This is the innermost tube of a three-part lifting column; it carries a robot arm. Depths run down from the underside of the arm's plate.
- The arm's plate: four M8 on a 101 mm square and four 6 mm dowels, 12 mm deep in the tube, at 56/40 mm from the axes, repeated each quarter turn. Bending 640 N·m, twist 802 N·m at peak.
- At 676 mm a drive plate takes four M8 on the same square.
- The surrounding tube is 131 mm square inside, with 17 mm chamfers in its corners. Its slide discs, 22 mm across, rub 62.5 mm from the axis, 37 mm each side of every face's middle, between depths 49 and 499.
- This tube carries eight like discs, 2.5 mm thick, on the same lines 13 mm above its lower end. M12 × 1 screws with 7.5 mm of thread set them outward.
- A drive screw with a 42 mm collar passes inside.
- Dusty halls; 400 a year.

Every feature except the cross holes runs along the tube or starts from an end, so an extrusion in 6063 gives nearly the whole shape. The tracks are milled afterwards for flatness and hard anodised, because PTFE discs rub on them.

The tracks lie 125 mm apart, which leaves 3 mm to the outer tube for a 2.5 mm disc. Between them each face keeps a raised band, 36 mm wide and 129 mm across, that fills the idle part of this gap with wall.

Bending does not set the wall: 640 N·m on a section modulus of about 158,000 mm³ is 4 MPa. The threads do. The wall is 8 mm under the tracks, enough for the 7.5 mm of each setting screw, and the inner corners are filled by 22 mm chamfers to hold the M8 threads, 24 mm deep.

At peak twist each dowel carries 802 / (4 × 0.0688) = 2,910 N, or 40 MPa on 6 × 12 mm of aluminium.

The model, in CadQuery:

```python
"""Inner column. Heights run up from the hall's floor, with the lift drawn in; the underside of the arm's plate is at z = 858."""

import cadquery as cq

ARM_Z = 880  # the arm's mounting face, lift drawn in
PITCH = 1.25
FLOOR_Z = 20
FLOOR = 20
STAGE_PLATE, COLUMN_DOWEL = 10, (6, 20, 8)  # the dowels: diameter, length, depth in their plate
GLIDE_EDGE = 13
GIB_SCREW = 12
COLUMN_BAND = 36  # the middle of each face, between two steps
COLUMN_PLATE = (230, 15)
COLUMN_Z = FLOOR_Z + FLOOR + COLUMN_PLATE[1]
MOUNT_PLATE = 22

GEARHEAD = (90, 62)
LIFT_SCREW_Z = COLUMN_Z + GEARHEAD[1] + 2
NUT_FLANGE = (98, 10)
NUT_BODY = (50, 32)

width = 129
corner = 17  # chamfer
wall = 10
inner_corner = 22
port = 101  # pitch of the screw ports
screw = 8  # in its bottom and its top
bottom = LIFT_SCREW_Z + 1 + NUT_FLANGE[1] + STAGE_PLATE + NUT_FLANGE[1] + NUT_BODY[1]
top = ARM_Z - MOUNT_PLATE
dowel = (56, 40)  # one of four, at the end that carries the arm's torque
tracks = 74  # pitch of the two tracks on each face, and of the gib screws that guide this stage
step = 2  # the tracks lie so far under the middle band


def drilling(d, full, core, depth):
    """A drilled hole with its point, upwards from the origin; threads stand at the major diameter."""
    return (
        cq.Workplane("XZ")
        .polyline([(0, 0), (d / 2, 0), (d / 2, full), (core / 2, full), (core / 2, depth), (0, depth + 0.3 * core)])
        .close()
        .revolve(360, (0, 0), (0, 1))
        .val()
    )


def downwards(hole):
    return hole.rotate((0, 0, 0), (1, 0, 0), 180)


height = top - bottom
base = cq.Workplane("XY", origin=(0, 0, bottom))
end = cq.Workplane("XY", origin=(0, 0, top))

# the profile
hollow = (
    base.rect(width - 2 * wall, width - 2 * wall)
    .extrude(height)
    .edges("|Z")
    .chamfer(inner_corner)
    .edges("|Z")
    .fillet(0.45)
)
column = (
    base.rect(width - 2 * step, width - 2 * step)
    .extrude(height)
    .edges("|Z")
    .chamfer(corner - 2 * step)
    .union(base.rect(width, COLUMN_BAND).extrude(height))
    .union(base.rect(COLUMN_BAND, width).extrude(height))
    .edges("|Z")
    .fillet(0.45)
    .cut(hollow)
)

# screw ports
thread = 3 * screw
tapped = drilling(screw, thread, screw - PITCH, thread + 3 * PITCH)
column = column.cut(base.rarray(port, port, 2, 2).eachpoint(lambda at: tapped.moved(at), True))
column = column.cut(end.rarray(port, port, 2, 2).eachpoint(lambda at: downwards(tapped).moved(at), True))

# Reamed through the end plate into its profile while the two are screwed together; they are marked, and stay a pair.
dowel_depth = COLUMN_DOWEL[1] - COLUMN_DOWEL[2] + 2
reamed = drilling(COLUMN_DOWEL[0], dowel_depth - 0.1, COLUMN_DOWEL[0] - 0.2, dowel_depth)
x, y = dowel
column = column.cut(
    end.pushPoints([(x, y), (-y, x), (-x, -y), (y, -x)]).eachpoint(lambda at: downwards(reamed).moved(at), True)
)

# A row of eight holes through the profile's wall and the corner behind it, on the tracks
through = wall - step + (tracks + GIB_SCREW - width) / 2 + wall + inner_corner + 2
gib_holes = (
    cq.Workplane("YZ", origin=(width / 2 - step, 0, bottom + GLIDE_EDGE))
    .pushPoints([(-tracks / 2, 0), (tracks / 2, 0)])
    .circle(GIB_SCREW / 2)
    .extrude(-through)
)
for k in range(4):
    column = column.cut(gib_holes.rotate((0, 0, 0), (0, 0, 1), 90 * k))

result = column
```
